A winch's holding pawl is a strut of six plates, three on each of two toothed wheels. This one also lets the user's thumb swing the unloaded pawl out. One per winch, 60,000 a year.

Datum is the pivot axis: "along" points to the tooth, "out" points away from the drum.
- Turns on a 10 mm tube. The drum's axis is 62 mm away.
- The tip's 1 mm round is centred 44.7 mm along and 0.7 mm out, where it meets the tooth face. The wheel has 16 teeth, with crests at 39.2 mm and roots at 32.7 mm radius.
- A cross bar with a 5 mm shank joins the plates, 21 mm along and 9 mm out.
- It fills the innermost 2 mm of its 6 mm stack. The stacks are 26.5 mm apart.
- Springs round the tube fill 7.5 mm radius between the stacks.
- Thrust is about 0.7 kN; the return spring gives up to 170 N mm.
- The thumb reaches in from outside the drum, perhaps gloved. Mud and rain.

This plate is both a strut and a thumb lever. I take 2 mm C45, blanked and bent soft in a progressive die, then hardened to 42 HRC and zinc plated.

The strut runs from the pivot to a tip with a 1 mm radius. Its underside arches up between them, because a straight edge would ride on the next tooth's crest and hold the tip out. The pivot hole is 10.4 mm with at least 3.8 mm of metal round it, and 0.7 kN bears on the tube at only 35 MPa. The bar's hole is 5.2 mm.

For the thumb, an arm rises to 28 mm from the pivot and its edge folds square into the gap between the stacks. The pad is 12 mm wide and reaches 11 mm into the gap. It begins 16 mm out, clear of the springs. At its middle, 22 mm out, 170 N mm takes about 8 N of thumb force. The fold has a 3 mm inside radius, and the pad's free corners are rounded.

The model, in CadQuery:

```python
"""Trigger plate. The pivot axis is Z; along, toward the tooth, is -X, out is +Y, and the gap between the stacks is toward -Z."""

import math

import cadquery as cq

RIVET_PLAY = 0.2
PIVOT_PLAY = 0.4
PAWL_TUBE = 10
PLATE_T = 2
STRUT_FRONT = [(-7, 11, 12), (-23, 16.5, 15), (-40, 10, 15), (-47, -1, 1), (-33, 3, 20), (-15, 0, 15), (-6, -9, 9), (9, -9, 8.5)]
TRIGGER_X, TRIGGER_FROM, TRIGGER_TO, TRIGGER_L, TRIGGER_BEND_R = -3, 16, 28, 13, 3
TRIGGER = STRUT_FRONT + [(9, 6, 6), (3, 15, 6), (3, TRIGGER_TO, 2), (TRIGGER_X, TRIGGER_TO, 0), (TRIGGER_X, 10, 1.5)]
BAR_AT = (-21, 9)
BAR_SHANK = 5


def rounded(corners):
    """A closed outline from corners (x, y, rounding)."""
    outline = cq.Workplane("XY")
    for i, (x, y, r) in enumerate(corners):
        corner = cq.Vector(x, y)
        back = (cq.Vector(corners[i - 1][:2]) - corner).normalized()
        ahead = (cq.Vector(corners[(i + 1) % len(corners)][:2]) - corner).normalized()
        half = back.getAngle(ahead) / 2
        start = corner + back * (r / math.tan(half))
        end = corner + ahead * (r / math.tan(half))
        middle = corner + (back + ahead).normalized() * (r / math.sin(half) - r)
        outline = outline.moveTo(start.x, start.y) if i == 0 else outline.lineTo(start.x, start.y)
        if r > 0:
            outline = outline.threePointArc((middle.x, middle.y), (end.x, end.y))
    return outline.close()


def pawl_outline(corners):
    return (
        rounded(corners)
        .moveTo(0, 0)
        .circle((PAWL_TUBE + PIVOT_PLAY) / 2)
        .moveTo(*BAR_AT)
        .circle((BAR_SHANK + RIVET_PLAY) / 2)
    )


pad_x = TRIGGER_X - TRIGGER_BEND_R - PLATE_T / 2
outer_r = TRIGGER_BEND_R + PLATE_T

# The trigger pad, bent down from the plate
pad = (
    cq.Workplane("XZ", origin=(0, TRIGGER_TO, 0))
    .moveTo(0, 0)
    .lineTo(0, PLATE_T)
    .lineTo(TRIGGER_X, PLATE_T)
    .tangentArcPoint((-outer_r, -outer_r))
    .lineTo(pad_x - PLATE_T / 2, PLATE_T - TRIGGER_L)
    .lineTo(pad_x + PLATE_T / 2, PLATE_T - TRIGGER_L)
    .lineTo(pad_x + PLATE_T / 2, -TRIGGER_BEND_R)
    .tangentArcPoint((TRIGGER_BEND_R, TRIGGER_BEND_R))
    .close()
    .extrude(TRIGGER_TO - TRIGGER_FROM)
)

plate = (
    pawl_outline(TRIGGER)
    .extrude(PLATE_T)
    .union(pad)
    .edges("|X")
    .edges("<Z")
    .fillet(PLATE_T / 2)
)

result = plate
```
